M6 cap screws with 10 mm heads clamp the robot's rectangular cross beams to the plate underneath. The beams are aluminium tube, 20 wide, 30 high, with 2 mm walls, and tightening a screw across the hollow would crush them. Design the piece that prevents this.

On each screw's axis the upper wall has an 11 mm hole and the lower wall a 6.6 mm hole. Each screw is tightened to about 6 kN. The piece is dropped in from above and must not fall through or tilt while the fitter starts the screw. The beams are inside the body, dry. We use 2,400 a year.

The clamping force has to reach the lower wall without loading the upper one. A sleeve does that: it passes through the 11 mm hole and stands on the lower wall, 28 mm down.

It is 10.8 mm outside, so it drops in with 0.2 mm of play and stays upright, and its 6.6 mm bore clears the screw. Its foot is wider than the 6.6 mm hole, so it can't fall through. A rim of 15 × 1.5 mm gives the screw's head a full seat. The 10 mm head presses within the sleeve's 10.8 mm, so the rim needs no more thickness.

Under the rim the sleeve is 28.5 mm long, so the foot lands first and the rim stays 0.5 mm clear of the beam. Extruded tube varies by a few tenths of a millimetre, and in a deeper one the rim of a 28 mm sleeve would land first and the screw would press on the upper wall.

The smallest section is the chamfered foot, 9.8 mm outside: 6000 N on 41 mm² is about 146 MPa, which 6061-T6 carries. At this number the sleeve should come complete from bar: turned, drilled, parted off and faced.

The part in CadQuery (millimetres):

```python
"""Beam sleeve."""

import cadquery as cq

CLEARANCE = {3: 3.4, 4: 4.5, 5: 5.5, 6: 6.6, 8: 9}  # ISO 273 medium
LEAD_IN = 0.5
SHEET = 2
BEAM_H = 30
BEAM_SLEEVE_D = 11
BEAM_SLEEVE_RIM = 2  # its top, above the beam
BEAM_SLEEVE_GAP = 0.5  # under the rim, so that the foot lands first in a deeper tube too


def make_beam_sleeve():
    return (
        # it stands on the beam's lower wall, so that the screw can't crush the tube
        cq.Workplane("XY", origin=(0, 0, SHEET - BEAM_H))
        .circle(BEAM_SLEEVE_D / 2 - 0.1)
        .extrude(BEAM_H - SHEET + BEAM_SLEEVE_GAP)
        .faces(">Z")
        .workplane()
        .circle(7.5)
        .extrude(BEAM_SLEEVE_RIM - BEAM_SLEEVE_GAP)
        .faces("<Z or >Z")
        .edges()
        .chamfer(LEAD_IN)
        .faces(">Z")
        .workplane()
        .hole(CLEARANCE[6])
    )


result = make_beam_sleeve()
```
